- Closes the mains-voltage electrical box on the side of a cable reel that works outdoors in rain.
- Datum: the centre of the box's mouth; first number toward the reel's rear, second upward.
- Mouth: 289 × 219 mm outside, with a flat rim 17 mm wide. A 1 mm rubber gasket on it must be squeezed to 0.8 mm.
- M4 threads in the rim at (−120, 0 and 120; ±100.5) and (±135.5; ±50).
- An earth lead comes from inside and needs an M4 connection near (91.5; 21.5).
- Outside, the lid must stay flat enough for the reel to pass doorways and stand in a van.
- The depot opens it for repairs.
- 300 a year.

A flat gasket needs only a flat plate, so the lid is one laser-cut blank of 5052 without bends. It has the mouth's full outline, 289 × 219 mm with 3 mm corners, and covers the whole rim.

I take 3 mm sheet. The widest screw spacing is 120 mm, and the plate must stay stiff enough there to keep the gasket pressed. A 2 mm lid can't do that with solid rubber. Squeezed by a fifth, that pushes back with at least 0.8 N/mm², or 13.6 N on each millimetre along the 17 mm rim. A 60 mm wide strip of 2 mm sheet (I = 60 × 2³ / 12 = 40 mm⁴), held at both screws, would bow 13.6 × 120⁴ / (384 × 70,000 × 40) = 2.6 mm under it, and the whole squeeze is only 0.2 mm. Even 3 mm sheet would bow 0.8 mm, and rain could get in to the mains midway between the screws. So I ask the gasket's designer for soft closed-cell sponge rubber, still 1 mm thick, with a 9 mm hole at each screw for a plain M4 washer. The washers are 0.8 mm thick and set the squeeze. The sponge pushes back with about 0.05 N/mm², or 0.85 N on each millimetre along the rim. A 2 mm lid would still bow 0.16 mm under that, most of the squeeze. At 3 mm (I = 60 × 3³ / 12 = 135 mm⁴) it bows 0.85 × 120⁴ / (384 × 70,000 × 135) = 0.05 mm, so the gasket is squeezed to 0.8 mm at the screws and to 0.85 mm midway between them. The seal is to be tested with water. The lid weighs 289 × 219 × 3 mm³ × 2.68 g/cm³ = 0.51 kg, easy to hold while the screws go in.

Ten 4.5 mm holes match the M4 threads and leave play for the bent box's tolerance.

An eleventh hole of 4 mm takes a flush pressed-in stud for the earth lead. The lid is then earthed by its own lead and doesn't rely on screws through painted sheet.

The part in CadQuery (millimetres):

```python
"""Box lid, as it sits on the reel: y runs to the reel's rear, z is up, and the lid's outside faces -x.

The origin is on the floor under the reel's drum; the centre of the box's mouth is at (-197, -46.5, 240.5).
"""

import cadquery as cq

CLEAR = {2: 2.4, 2.5: 2.9, 3: 3.4, 4: 4.5, 5: 5.5, 6: 6.6}
GASKET_FITTED = 0.8  # sponge rubber, its squeeze set by M4 washers round the screws
SIDES = (1, -1)
FRAME_X = 145
SIDE_T = 4
BOX_LID_T = 3  # keeps the gasket pressed between screws 120 apart
BOX_X1 = -FRAME_X - SIDE_T
BOX_DEPTH = 48
BOX_Y0 = -191
BOX_Y1 = 98
BOX_Z0 = 131
BOX_Z1 = 350
BOX_SCREW_IN = 9
BOX_X0 = BOX_X1 - BOX_DEPTH
BOX_YM = (BOX_Y0 + BOX_Y1) / 2
BOX_ZM = (BOX_Z0 + BOX_Z1) / 2
RIM_SCREWS, STRIP_SCREW_Z = [(BOX_YM + y, z) for y in (-120, 0, 120) for z in (BOX_Z0 + BOX_SCREW_IN, BOX_Z1 - BOX_SCREW_IN)], 50
BOX_LID_SCREWS = RIM_SCREWS + [(y, BOX_ZM + s * STRIP_SCREW_Z) for y in (BOX_Y0 + BOX_SCREW_IN, BOX_Y1 - BOX_SCREW_IN) for s in SIDES]
LID_EARTH_AT = (45, 262)

LID_X = BOX_X0 - GASKET_FITTED

inside = cq.Workplane("YZ", origin=(LID_X, 0, 0))

result = (
    inside.moveTo(BOX_YM, BOX_ZM)
    .rect(BOX_Y1 - BOX_Y0, BOX_Z1 - BOX_Z0)
    .extrude(-BOX_LID_T)
    .edges("|X")
    .fillet(3)
    .copyWorkplane(inside)
    .pushPoints(BOX_LID_SCREWS)
    .hole(CLEAR[4])
    .pushPoints([LID_EARTH_AT])
    .hole(4)  # a flush stud for its earth lead
)
```
